A 2.8 kg drone lands on two skids of 10 mm carbon tube, and this part cushions one half of a skid, between a clamp that ends 16 mm from the tube's middle and an end cap that starts at 116.2 mm. In the hardest level landing it takes 20 N from grass, gravel or road, and the clamp, whose underside lies 7 mm below the tube's axis, must stay off the ground. It should go on by hand and not creep along the tube; 800 are needed a year.

The part has to be soft, light and thick enough to keep the clamp clear. Foam does all three. At 20 mm outside diameter the sleeve reaches 10 mm below the tube's axis, so it can squash 3 mm before the clamp touches. Over 100 mm of a 10 mm tube, 20 N is only 0.02 MPa. The foam must be closed-cell, such as EVA of about 50 kg/m³: that takes some 0.05 MPa to squash by a quarter, which is 1.25 mm of the 5 mm under the tube, so the clamp stays clear. A soft open-cell foam would go nearly flat and let it touch.

The length fills the space between clamp and cap. The bore is 9.6 mm, so the sleeve stretches onto the tube and grips it without glue. Both ends taper over 3 mm.

The foam is pressed in a two-part mould round a mandrel, and stretches enough to strip off it. Five ring grooves, 1.5 mm deep, run round the outside. The mould parts through the axis, so they release freely, and 3.7 mm of foam stays beneath them.

CAD program (CadQuery, mm):

```python
"""Skid sleeve. z runs along the tube's axis, from the sleeve's end at the clamp, 16 mm from the tube's middle."""

import cadquery as cq

TUBE_D = 10
SLEEVE_D, SLEEVE_L, SLEEVE_GROOVES, GROOVE_W, GROOVE_DEPTH = 20, 100, 5, 3.6, 1.5

SLEEVE_BORE = TUBE_D - 0.4  # stretched onto the skid

r = SLEEVE_D / 2
grooves = [(r - deep, SLEEVE_L * k / (SLEEVE_GROOVES + 1) + step) for k in range(1, SLEEVE_GROOVES + 1)
           for deep, step in ((0, -GROOVE_W / 2), (GROOVE_DEPTH, -0.3), (GROOVE_DEPTH, 0.3), (0, GROOVE_W / 2))]

# half section (radius, height), turned about z
sleeve = (
    cq.Workplane("XZ")
    .polyline([(SLEEVE_BORE / 2, 0), (r - 2.5, 0.2), (r, 3), *grooves,
               (r, SLEEVE_L - 3), (r - 2.5, SLEEVE_L - 0.2), (SLEEVE_BORE / 2, SLEEVE_L)])
    .close()
    .revolve(360, (0, 0, 0), (0, 1, 0))
)

result = sleeve
```
